Cables pass through a hollow robot motor inside a Ø30 aluminium tube. The tube turns slowly, within 340°, while the rotor round it runs at 4,000 rpm with only 1 mm between them. The tube's free tail needs steadying behind the motor.

Distances run rearward from the back face of the motor's brake.

- Brake: outside Ø88; three through holes for M4 at radius 39.5, at 30°, 150° and 270°. Their threads are in the motor, in front of the brake.
- Encoder on the same face: Ø68, 12 mm deep, with a 2.5 mm lead leaving sideways at 195°.
- Plain bearing for the tube: outside Ø34, 9 long, with a Ø42 x 2 flange; pressed in.
- The tube ends at 25 mm.
- Free radius: 60 mm, but for the motor's 2.2 mm earth wire, which runs rearward at radius 50, near 244°.
- Side pull of the cables: about 50 N.
- 300 a year, inside a closed housing.

With 1 mm between tube and rotor, the support must be centred by its shape and not by its screws. A 2 mm deep recess fits over the brake's Ø88 rim, and the bearing's Ø34 bore can be turned true to it. That makes it a lathe part, in 6061 bar, left bare because it lies inside.

It is a cup, 93 mm across. The Ø70 hollow clears the encoder by 1 mm all round and 3 mm behind. The 7 mm floor ends 22 mm from the brake, so the tube's end stands free for an edge bush. The bearing's flange lies inside, against that floor.

The 11.5 mm wall is there for the screws: three M4 pass through it and through the brake, so the motor needs no extra threads. A notch 8 mm wide at 195° lets the encoder's lead out. A 50 N pull is nothing to these sections.

CAD program (FreeCAD, mm):

```python
"""Guard support. The brake's back face is at z = -229 and the rear lies toward -z; angles run anticlockwise, seen from the front."""

import math

import FreeCAD as App
import Part
from FreeCAD import Vector


def ring(radius, count, start=0.0):
    return at_angles(radius, [start + 360 * k / count for k in range(count)])


def at_angles(radius, angles):
    return [(radius * math.cos(math.radians(a)), radius * math.sin(math.radians(a))) for a in angles]


CLEARANCE = {4: 4.5}
LEAD, LEAD_1 = -0.5, -1.0  # the third number of a corner: a chamfer
FIT = 0.012  # a side, by which the recess is wider than the brake's rim that centres it: the rim turned to g5, the recess finished to H6
SUPPORT_ROOM_R, SUPPORT_R, SUPPORT_FLOOR, SUPPORT_BACK = 35, 46.5, -244, -251
NOTCH, NOTCH_BEARING = 8, 195
GUARD_BEARING_R = 17
SHIELD, BRAKE_R, BRAKE = -212, 44, 17
BACK_PILOT = 2


def shape(corners):
    """The face within the closed outline through (radius, z) corners."""
    points = []
    for before, corner, after in zip([corners[-1], *corners], corners, [*corners[1:], corners[0]]):
        p = Vector(corner[0], 0, corner[1])
        if len(corner) == 2:
            points.append(p)
            continue
        for other in (before, after):
            direction = (Vector(other[0], 0, other[1]) - p).normalize()
            points.append(p - direction * corner[2])
    return Part.Face(Part.makePolygon([*points, points[0]]))


def turn(profile):
    """Revolves a half section of (radius, z) corners about the z axis."""
    return shape(profile).revolve(Vector(0, 0, 0), Vector(0, 0, 1), 360)


BRAKE_BACK = SHIELD - BRAKE
GUARD_SUPPORT = [
    (GUARD_BEARING_R, SUPPORT_BACK, LEAD),
    (SUPPORT_R, SUPPORT_BACK, LEAD_1),
    (SUPPORT_R, BRAKE_BACK + BACK_PILOT, LEAD),
    (BRAKE_R + FIT, BRAKE_BACK + BACK_PILOT, LEAD),
    (BRAKE_R + FIT, BRAKE_BACK),
    (SUPPORT_ROOM_R, BRAKE_BACK),
    (SUPPORT_ROOM_R, SUPPORT_FLOOR),
    (GUARD_BEARING_R, SUPPORT_FLOOR, LEAD),
]

support = turn(GUARD_SUPPORT)

brake_screws = [
    Part.makeCylinder(CLEARANCE[4] / 2, BRAKE_BACK - SUPPORT_BACK + 2, Vector(x, y, SUPPORT_BACK - 1))
    for x, y in ring(BRAKE_R - 4.5, 3, 30)
]

# for the encoder's lead
support_notch = Part.makeBox(20, NOTCH, 15, Vector(SUPPORT_R - 16, -NOTCH / 2, BRAKE_BACK - 10))
support_notch.rotate(Vector(0, 0, 0), Vector(0, 0, 1), NOTCH_BEARING)

result = support.cut([*brake_screws, support_notch])
Part.show(result)
```
